Seven of these layers, bonded together, form the core of a small motor's stator, which may be 2.7 mm high at most. The core slides on a 4.96 mm tube and stands inside a ring of twelve magnets with an inner diameter of 12.4 mm, which turns at up to 40,000 rpm; it needs nine teeth, each wound with 15 turns of 0.25 mm wire that is laid in from outside over 0.1 mm of insulation. With four motors to a craft, 560,000 layers are needed a year.

Twelve magnets are six pole pairs, so at 40,000 rpm the field in the steel alternates at 4,000 Hz. That calls for thin electrical steel. I take 0.35 mm, and seven sheets make 2.45 mm. At more than half a million a year, a progressive die punches the bore, then the slots, then the outside; tumbling takes off the burr, which could cut through the insulation.

The outside is 12.0 mm, for an air gap of 0.2 mm. The bore is 5.0 mm, which leaves a film of glue on the tube. Teeth are 1.2 mm wide. The yoke is 0.8 mm, more than the half tooth's width that its share of the flux needs. Shoes 3.1 mm wide gather the field from the magnets and hold the coils in, and the 0.7 mm between them still lets the wire pass once the insulation is on.

CAD program (FreeCAD, mm):

```python
"""Stator sheet."""

import math

import FreeCAD as App
import Part
from FreeCAD import Vector

TEETH = 9
SHEET_T = 0.35
STATOR_D, STATOR_BORE, YOKE_D, TOOTH_W, SHOE_R, SHOE_W = 12, 5, 6.6, 1.2, 5.3, 3.1


def stator_outline(more=0):
    """Yoke, teeth and shoes, with that much more on the slots' walls."""
    yoke_r = YOKE_D / 2 + more
    tip_r = STATOR_D / 2
    tooth_y = TOOTH_W / 2 + more
    shoe_y = SHOE_W / 2 + more
    shoe_x = SHOE_R - more
    root_x = math.sqrt(yoke_r**2 - tooth_y**2)
    tip_x = math.sqrt(tip_r**2 - shoe_y**2)

    # One tooth along +X, and the yoke's arc up to the next tooth
    pitch = 2 * math.pi / TEETH
    next_angle = pitch - math.atan2(tooth_y, root_x)
    right = [
        Vector(root_x, -tooth_y, 0),
        Vector(shoe_x, -tooth_y, 0),
        Vector(shoe_x, -shoe_y, 0),
        Vector(tip_x, -shoe_y, 0),
    ]
    left = [Vector(p.x, -p.y, 0) for p in reversed(right)]
    slot_mid = Vector(yoke_r * math.cos(pitch / 2), yoke_r * math.sin(pitch / 2), 0)
    slot_end = Vector(yoke_r * math.cos(next_angle), yoke_r * math.sin(next_angle), 0)

    tooth = [Part.LineSegment(a, b).toShape() for a, b in zip(right, right[1:])]
    tooth.append(Part.Arc(right[-1], Vector(tip_r, 0, 0), left[0]).toShape())
    tooth += [Part.LineSegment(a, b).toShape() for a, b in zip(left, left[1:])]
    tooth.append(Part.Arc(left[-1], slot_mid, slot_end).toShape())

    edges = []
    for i in range(TEETH):
        for edge in tooth:
            edges.append(edge.rotated(Vector(0, 0, 0), Vector(0, 0, 1), i * 360 / TEETH))

    bore = Part.Wire(Part.Circle(Vector(0, 0, 0), Vector(0, 0, 1), STATOR_BORE / 2).toShape())
    return Part.Face(Part.Wire(edges)).cut(Part.Face(bore)).Faces[0]


outline = stator_outline()
sheet = outline.extrude(Vector(0, 0, SHEET_T))

result = sheet
Part.show(result)
```
